Two aluminium plates hold the shaft bearings of a belt drive. They must stay parallel, with their inner faces 86 mm apart, and four of these distance pieces keep them so, one near each corner.

At each end an M8 screw comes through the plate on the piece's axis and enters it by 15 to 17 mm. Each screw is tightened to about 16 kN. The flat pad on the plate reaches at least 14 mm from the screw's axis in every direction.

The drive shakes, and mist and ash reach it. The pieces go in after the plates stand in the frame, from above and below. Yearly need: 120, for 30 aircraft.

Length is what matters here, since all four must match for the bearings to line up. I take 20 mm round 6061 bar and face it to 86 mm on the lathe, both ends square to the axis. The bar's own surface stays as it is.

At 20 mm it lies well inside the 14 mm pad radius. Each end is tapped M8, 20 mm deep, so the longest screw at 17 mm can't bottom before it clamps. Fifteen millimetres of thread is nearly two diameters, enough for aluminium.

At the end faces, between thread and chamfer, 233 mm² of metal remain. The screw's 16 kN make 69 MPa there, against a yield of 276. A tube with one long through-bolt would also hold the distance, but both plates would come loose together. With separate screws one plate stays fast while the other is taken off. Small chamfers at the ends keep burrs off the seats.

CAD program (CadQuery, mm):

```python
"""Cage spacer."""

from math import radians, tan
import cadquery as cq

EDGE = 0.5  # chamfer round the rim of each end
PITCH = {3: 0.5, 4: 0.7, 5: 0.8, 6: 1.0, 8: 1.25, 10: 1.5, 12: 1.75}
CAGE_INNER = 43


def tap(mouth, size, depth):
    """Blind tapped hole down from z = mouth, drilled three pitches deeper than the thread."""
    d = round(size - PITCH[size], 1)
    drilled = depth + 3 * PITCH[size]
    point = d / 2 / tan(radians(59))
    return (
        cq.Workplane("XZ", origin=(0, 0, mouth))
        .polyline([
            (0, 0),
            (size / 2, 0),
            (size / 2, -depth),
            (d / 2, -depth),
            (d / 2, -drilled),
            (0, -drilled - point),
        ])
        .close()
        .revolve(360, (0, 0), (0, 1))
    )


hole = tap(CAGE_INNER, 8, 20)

spacer = (
    cq.Workplane("XY")
    .circle(20 / 2)
    .extrude(CAGE_INNER, both=True)
    .faces("<Z or >Z")
    .edges()
    .chamfer(EDGE)
    .cut(hole)
    .cut(hole.mirror("XY"))
)

result = spacer
```
